One spring bolt keeps a drone's battery from lifting out. You design the body that guides it; 300 a year.

Datum: the top of the frame's cross member, at its middle. The member is 20 mm wide, with holes right through it for two M5 bolts, 20 mm left and right. The battery is behind it.

The bolt is 10 mm square and 29 mm long. Its underside runs 31.3 mm above the datum. Shut, its tip is 17.5 mm behind the middle, over a lug that ends 13 mm behind it. It must draw forward by exactly 8 mm. A spring 9 mm across and 18 mm long pushes from in front. The finger knob, 8 mm across, stands on the bolt, 3 mm ahead of the member's middle when shut.

A cover begins 45 mm ahead of the middle. If the aircraft tips over, the 11 kg pack pushes the bolt up with 108 N. Wet, 0 to 40 °C.

The body needs a blind square bore high above a narrow foot, with a slot in its roof. Milling that takes several set-ups, and a mould would need slides. At 300 a year I print it in PA12 powder, which needs no supports and slides well on metal.

The bore is 10.6 mm square, 0.3 mm of play a side, and ends where the compressed spring does. The slot in the roof is 16 mm long: the 8 mm knob plus the 8 mm of travel. Its ends are the bolt's stops, so no further part is needed.

The column leans forward over the member to hold the spring, and ends 33 mm ahead of the middle, 12 short of the cover. At 20 mm wide it leaves room for washers on the two M5 bolts, which hold an 8 mm thick foot.

Tipped over, the bolt levers against the roof's rear edge with about 134 N. That strip is 3.7 mm thick and 9 long, and bends at under 10 MPa.

The model, in OpenSCAD:

```openscad
// Latch housing. The top of the cross member lies at z = 575, its middle at x = y = 0; +y is ahead, away from the battery.

$fn = 96;
eps = 0.01;

CLEAR_5 = 5.5;
ARM_Z = 555;
FRAME_H = 40;
FRAME_TOP = ARM_Z + FRAME_H / 2;
RAIL_W = 20;
CROSS_BOLTS_X = [-84, -20, 20, 84];
SHELL_Z = [354, 602];
LUG_TOP = SHELL_Z[1] + 3.6;
// it catches by 4.5, and clears the lug by 3.5
BOLT_W = 10;
BOLT_Y = [-17.5, 11.5];
BOLT_Z = LUG_TOP + 0.7;
BOLT_TRAVEL = 8;
KNOB_Y = 3;
KNOB_D = 8;
LATCH_W = 20;
LATCH_BACK = 33;
LATCH_FOOT_T = 8;
LATCH_WALL = 4;
LATCH_PLAY = 0.3;
LATCH_SPRING_L = 18;
LATCH_TOP = BOLT_Z + BOLT_W + LATCH_WALL;

front = -RAIL_W / 2;

module window(x0, y0, x1, y1, radius) {
    translate([x0 + radius, y0 + radius])
        offset(r = radius)
            square([x1 - x0 - 2 * radius, y1 - y0 - 2 * radius]);
}

module foot() {
    translate([0, 0, FRAME_TOP])
        difference() {
            linear_extrude(LATCH_FOOT_T)
                window(-29, front, 29, -front, 3);
            for (i = [1, 2])
                translate([CROSS_BOLTS_X[i], 0, -eps])
                    cylinder(d = CLEAR_5, h = LATCH_FOOT_T + 2 * eps);
        }
}

module body() {
    rotate([90, 0, 90])
        linear_extrude(LATCH_W, center = true)
            polygon([
                [front, FRAME_TOP],
                [-front, FRAME_TOP],
                [-front, FRAME_TOP + 10],
                [LATCH_BACK, BOLT_Z - LATCH_WALL],
                [LATCH_BACK, LATCH_TOP],
                [front, LATCH_TOP]
            ]);
}

module bolt_channel() {
    width = BOLT_W + 2 * LATCH_PLAY;
    translate([-width / 2, front - eps, BOLT_Z - LATCH_PLAY])
        cube([width, BOLT_Y[1] + LATCH_SPRING_L - front + eps, width]);
}

module knob_slot() {
    translate([0, 0, LATCH_TOP - LATCH_WALL])
        linear_extrude(LATCH_WALL + eps)
            window(-KNOB_D / 2 - LATCH_PLAY, KNOB_Y - KNOB_D / 2,
                   KNOB_D / 2 + LATCH_PLAY, KNOB_Y + BOLT_TRAVEL + KNOB_D / 2, 3);
}

difference() {
    union() {
        foot();
        body();
    }
    bolt_channel();
    knob_slot();
}
```
